Design the air duct that stands against the back wall of an incubator chamber. A fan blows inside it; the air must go down the wall and out forward over a water pan.

Datum: back wall at floor level, on the centre line.
- Four posts at x ±92, heights 167 and 349: heads 10 mm, necks 5 mm, grooves 1.5 mm wide centred 35.5 mm from the wall.
- Impeller: 72 mm, axis at height 327, front 27 mm from the wall. Its blades begin at 37 mm across, and it draws through a 52 mm opening in the duct.
- Pan: pushed back to the wall, 56 high, rim 172 wide. Its body is 156 wide outside at height 50 and narrows 8° a side downward. The duct must centre it.
- A fan cover hooks into four upright slots, 2 x 15, at x ±41.5, starting at heights 316 and 348.
- Trays reach to 36 mm from the wall. The roof is at 385.

It comes off without tools and is steam cleaned at 121 °C. 3,000 a year.

A three-sided box of 1 mm stainless 304, laser cut and folded, stands steam and has no closed pockets. The face is 216 x 355 mm. Flanges at both sides and the top are 35 mm deep and end 1 mm short of the back wall; the bottom is open.

It hangs by four keyholes: a 12 mm entry over the 10 mm heads, then a 6 mm slot over the necks. Once the pan is out, lifting it 7.5 mm frees it, and the top stays 16 mm under the roof to allow that. With the pan in, it jams after some 3 mm, when the corners where the outlet widens meet the curve under the pan's rim.

The 52 mm eye faces the impeller. At the foot, the outlet's sides slope 8° like the pan and clear it by 0.5 mm each, so they centre it. Just below the rim the outlet widens to 177 mm, and it ends 10 mm above the rim, which leaves the air a way forward over the water.

The model, in build123d:

```python
"""Duct, in the incubator's coordinates: the chamber's back wall is at y = 363, its floor at z = 151, and -y is forward."""

from math import radians, tan
from build123d import *

SHEET = 1
CHAMBER_DEPTH = 363
FLOOR = 151
FAN = (0, 478)
POSTS = [(x, z) for z in (500, 318) for x in (-92, 92)]
DUCT_FACE, DUCT_WIDTH, DUCT_Z, DUCT_LIFT = 327, 216, (165, 520), 7.5
FAN_COVER_WIDTH = 84
HOOKS, HOOK_HEIGHT, HOOK_DROP = (462, 494), 14, 5
PAN_WIDTH = 172
PAN_HEIGHT = 56
PAN_RIM = 8
PAN_SLOPE = 8


def facing(way, *points):
    """Places on a face, their z pointing out of it."""
    return [Plane(point, x_dir=(0, 1, 0) if way[0] else (1, 0, 0), z_dir=way).location for point in points]


def on_front(y, *points):
    return facing((0, -1, 0), *[(x, y, z) for x, z in points])


def rearward(x, y, z):
    """Faces the rear, with its y upward."""
    return Plane((x, y, z), x_dir=(-1, 0, 0), z_dir=(0, 1, 0))


def pairs(middles, pitch):
    return [middle + side * pitch / 2 for middle in middles for side in (-1, 1)]


CUT = Mode.SUBTRACT
UP = (Align.CENTER, Align.CENTER, Align.MIN)


def holes(places, d, reach=4):
    with Locations(*places):
        Cylinder(d / 2, 2 * reach, mode=CUT)


def strip(plane, t, length, *path):
    """Sheet whose middle follows a path, bent at an inside radius of one thickness."""
    with BuildSketch(plane, mode=Mode.PRIVATE) as section:
        with BuildLine():
            FilletPolyline(*path, radius=1.5 * t)
        trace(line_width=t)
    extrude(section.sketch, length, dir=plane.z_dir)


def panel(plane, width, height, t, **flanges):
    """A sheet by its outside sizes. right, high, left, low: that edge's flange, as its depth (negative: bent
    the other way), or as depth and how far it is cut back at its lower and its upper end."""
    with Locations(plane):
        Box(width, height, t, align=UP)
    edges, root = ["right", "high", "left", "low"], 2.5 * t
    for k, name in enumerate(edges):
        if name not in flanges:
            continue
        reach, half = (width / 2, height / 2) if k % 2 == 0 else (height / 2, width / 2)
        depth, *trims = flanges[name] if isinstance(flanges[name], tuple) else (flanges[name], 0, 0)
        first, last = [max(trim, root * (edges[(k + turn) % 4] in flanges)) for trim, turn in zip(trims[::1 if k in (0, 3) else -1], (-1, 1))]
        edge = plane.location * Rot(0, 0, 90 * k) * Pos(reach, 0, 0)
        with Locations(edge * Pos(-root / 2, (first - last) / 2, 0)):
            Box(root, 2 * half - first - last + 2 * root, t, align=UP, mode=CUT)
        strip(Plane(edge * Pos(0, half - last, 0) * Rot(90, 0, 0)), t, 2 * half - first - last,
              (-root, t / 2), (-t / 2, t / 2), (-t / 2, depth if depth > 0 else depth + t))


POST_D = 10
POST_NECK = 5
DUCT_DEPTH = CHAMBER_DEPTH - DUCT_FACE - 1

low, high = DUCT_Z
with BuildPart() as duct:
    panel(rearward(0, DUCT_FACE, (low + high) / 2), DUCT_WIDTH, high - low, SHEET,
          left=DUCT_DEPTH, right=DUCT_DEPTH, high=DUCT_DEPTH)
    holes(on_front(DUCT_FACE, FAN), 52)
    with BuildSketch(Plane.XZ.offset(-DUCT_FACE)):
        neck, shoulder = PAN_WIDTH / 2 - PAN_RIM + 0.5, FLOOR + PAN_HEIGHT - 6  # the outlet, whose sides centre the pan
        half = [(neck - (shoulder - low) * tan(radians(PAN_SLOPE)), low), (neck, shoulder), (neck + 10, shoulder), (neck + 10, shoulder + 16)]
        Polygon(*half, *[(-x, z) for x, z in half[::-1]], align=None)
        with Locations(*POSTS):
            SlotCenterPoint((0, -DUCT_LIFT / 2), (0, -0.5), POST_NECK + 1)
            with Locations((0, -DUCT_LIFT)):
                Circle(POST_D / 2 + 1)
        with Locations(*[(x, z + HOOK_DROP) for x in pairs([0], FAN_COVER_WIDTH - SHEET) for z in HOOKS]):
            Rectangle(2, HOOK_HEIGHT + 1, align=(Align.CENTER, Align.MIN))
    extrude(amount=-SHEET, mode=CUT)

result = duct.part
```
